Last gear of a pool cleaner's steering, 0.23 rpm, 1 N m. Datum: the hose's vertical axis at axle height; x runs outward along the axle.
- Axle: fixed steel, 6 mm. An end plug stops the gear at x 55.5.
- Driving pinion: acetal, 12 teeth, module 1.25, 20 degrees, shifted +0.3, x 36.1 to 44.1, 52.5 mm from the axle. Ratio 6.
- Driven sprocket: acetal, 34 teeth, module 2, on the hose's axis, 36 to 43 mm above the axle, tip radius 36 mm.
- In each revolution it must turn the sprocket twice, by unequal amounts between 80 and 160 degrees, and leave it free in between.
- A rocking sleeve head, 16.5 mm across, ends at x 33.3 and must be kept from grit. Behind it a fixed bushing flange, 22 mm across, ends at x 31.6.
- The fitter needs to see which way the gear stands.
- Sandy pool water.
- One per cleaner, 30,000 a year.

One moulding does both jobs: 72 spur teeth round the edge, shifted -0.3, and conical side teeth on the inner face. It turns so slowly that glass filler does no harm in the bearing, and the stiffness keeps the side teeth in mesh. Hence glass-filled PBT, which also hardly swells.

The side teeth stand at 40 mm radius on a pitch of 40, which matches module 2. An arc pushes from its first tooth's entry to its last tooth's exit. That is 5 or 9 pitches of 10.6 degrees, plus some 45 degrees, because a tooth reaches inside the sprocket's tip circle up to 16 mm either side of the middle. So arcs of 6 and 10 turn the sprocket by about 98 and 140 degrees, and the gaps leave it free. A long arc of 14 would turn it by about 183 degrees, which exceeds the limit of 160 by about 23. At 1 N m a tooth takes 25 N. Each is a 20 degree cone, 4.4 mm high and 4.4 mm wide at its root. The stress is about 8 MPa with the load at the pitch line and 37 MPa if it lands at the tip.

The hub is 21.8 mm long, to resist tipping. A shroud of 22.5 mm reaches over the sleeve's head. Six ribs stiffen the 2.6 mm web, and a notched ring on the outside shows the gear's position.

The part in FreeCAD (millimetres):

```python
"""Large steering drive. Here z is the brief's x, outward along the axle from the hose's axis, and y is up.
Side teeth stand on two arcs; the notch in the ring round the hub faces down when the short arc is in mesh."""

import math
import FreeCAD as App
import Part
from FreeCAD import Vector

DRAFT = 0.6  # degrees, on hidden moulded walls
SLOPE = math.tan(math.radians(DRAFT))
WALL = 3
PLAY = 0.15  # a side, in journals that water lubricates
AXLE_D = 6
SLEEVE_HEAD_D = 16.5
HUB_D = 12
MODULE = 1.25
BACKLASH = 0.15
SHIFT = 0.3
STEERING = 72
WHEEL_W = 7
WEB = 2.6
SIDE_MODULE, SIDE_TEETH, SIDE_ARCS, SWIVEL_TEETH = 2, 40, ((-3, 6), (16, 10)), 34  # an arc: its first tooth from the top, and how many
STEERING_FACE, SIDE_TIP, STEERING_ENDS, SHROUD_D = 36.6, 32.2, (33.6, 55.4), 22.5


def polar(r, angle):
    return r * math.cos(math.radians(angle)), r * math.sin(math.radians(angle))


def peg(d, z0, z1, slope=SLOPE):
    """A round body that is d across at z0 and narrows toward z1."""
    height = abs(z1 - z0)
    return Part.makeCone(d / 2, d / 2 - slope * height, height, Vector(0, 0, z0), Vector(0, 0, math.copysign(1, z1 - z0)))


def tapered(*levels):
    """A block through rectangles (z, x0, x1, y0, y1)."""
    return Part.makeLoft([Part.makePolygon([Vector(x0, y0, z), Vector(x1, y0, z), Vector(x1, y1, z), Vector(x0, y1, z), Vector(x0, y0, z)])
                          for z, x0, x1, y0, y1 in levels], True, True)


def rib(x0, x1, y0, y1, z0, z1, slope=SLOPE):
    """A block that narrows from z0 toward z1."""
    less = slope * abs(z1 - z0)
    return tapered((z0, x0, x1, y0, y1), (z1, x0 + less, x1 - less, y0 + less, y1 - less))


AXLE_BORE = AXLE_D + 2 * PLAY


def bore_to(d, waist, end):
    """A drafted bore from its waist to a mouth with a lead-in."""
    r, way = d / 2 + SLOPE * abs(end - waist), math.copysign(1, end - waist)
    bore = Part.makeCone(d / 2, r, abs(end - waist) - 0.5, Vector(0, 0, waist), Vector(0, 0, way))
    return bore.fuse(Part.makeCone(r, r + 0.4, 0.5, Vector(0, 0, end - way * 0.5), Vector(0, 0, way)))


def spur(teeth, z, shift, less=0):
    """The outline of a 20 degree involute gear at the height z, with a tooth on +x."""
    pressure, r = math.radians(20), MODULE * teeth / 2
    base, root, tip = r * math.cos(pressure), r - (1.25 - shift) * MODULE - less, r + (1 + shift) * MODULE - less

    def half(at):
        angle = math.acos(min(base / at, 1))
        return math.degrees((MODULE * (math.pi / 2 + 2 * shift * math.tan(pressure)) - BACKLASH - 2.6 * less) / (2 * r) + math.tan(pressure) - pressure - math.tan(angle) + angle)

    def point(at, angle):
        return Vector(*polar(at, angle), z)

    def spline(points):
        curve = Part.BSplineCurve()
        curve.interpolate(points)
        return curve.toShape()

    radii, edges = [root + (tip - root) * k / 4 for k in range(5)], []
    for k in range(teeth):
        a, after = 360 * k / teeth, 360 * (k + 1) / teeth
        edges.append(spline([point(at, a - half(at)) for at in radii]))
        edges.append(Part.Arc(*(point(tip, a + way * half(tip)) for way in (-1, 0, 1))).toShape())
        edges.append(spline([point(at, a + half(at)) for at in reversed(radii)]))
        edges.append(Part.Arc(*(point(root, angle) for angle in (a + half(root), (a + after) / 2, after - half(root)))).toShape())
    return Part.Wire(edges)


def toothed(teeth, shift, width, z, way):
    """A gear from z, up (1) or down (-1), with draft."""
    return Part.makeLoft([spur(teeth, z + way * up, shift, less=SLOPE * (up - width / 2)) for up in (0, width)], True, True)


def wheel_body(face, way, hub_ends, teeth):
    """A wheel with its web at the height face, and its rim from there up (1) or down (-1)."""
    rim = MODULE * (teeth / 2 - 1.25 - SHIFT) - WALL
    wheel = toothed(teeth, -SHIFT, WHEEL_W, face, way)
    wheel = wheel.cut(peg(2 * rim, face + way * WEB, face + way * WHEEL_W, -SLOPE))
    return wheel.multiFuse([peg(HUB_D + 0.4, face + way, end) for end in hub_ends])


def steering_bores():
    return [bore_to(AXLE_BORE - 0.1, STEERING_FACE + WHEEL_W, end) for end in STEERING_ENDS]


cone, back = math.tan(math.radians(20)), STEERING_FACE + WEB
foot = 2.5 + 2 * cone * (STEERING_FACE - SIDE_MODULE * SWIVEL_TEETH / 2)

drive = wheel_body(STEERING_FACE, 1, STEERING_ENDS, STEERING)
parts = [peg(SHROUD_D, STEERING_FACE, SIDE_TIP).cut(peg(SLEEVE_HEAD_D + 1.2, STEERING_FACE, SIDE_TIP, -SLOPE))]  # keeps grit from the sleeve's head
parts.append(peg(28, back, back + 3).cut(peg(24, back, back + 3, -SLOPE)).cut(rib(-2.5, 2.5, -15, 0, back, back + 3, -SLOPE)))
for k in range(6):
    spoke = rib(HUB_D / 2 - 1, MODULE * STEERING / 2 - 4, -0.9, 0.9, back, back + 2.5)
    parts.append(spoke.rotated(Vector(0, 0, 0), Vector(0, 0, 1), 60 * k))
for first, count in SIDE_ARCS:
    for k in range(count):
        x, y = polar(SIDE_MODULE * SIDE_TEETH / 2, 90 + 360 / SIDE_TEETH * (first + k))
        parts.append(peg(foot, STEERING_FACE, SIDE_TIP, cone).translated(Vector(x, y, 0)))
drive = drive.multiFuse(parts).removeSplitter()
for bore in steering_bores():
    drive = drive.cut(bore)

result = drive
Part.show(result)
```
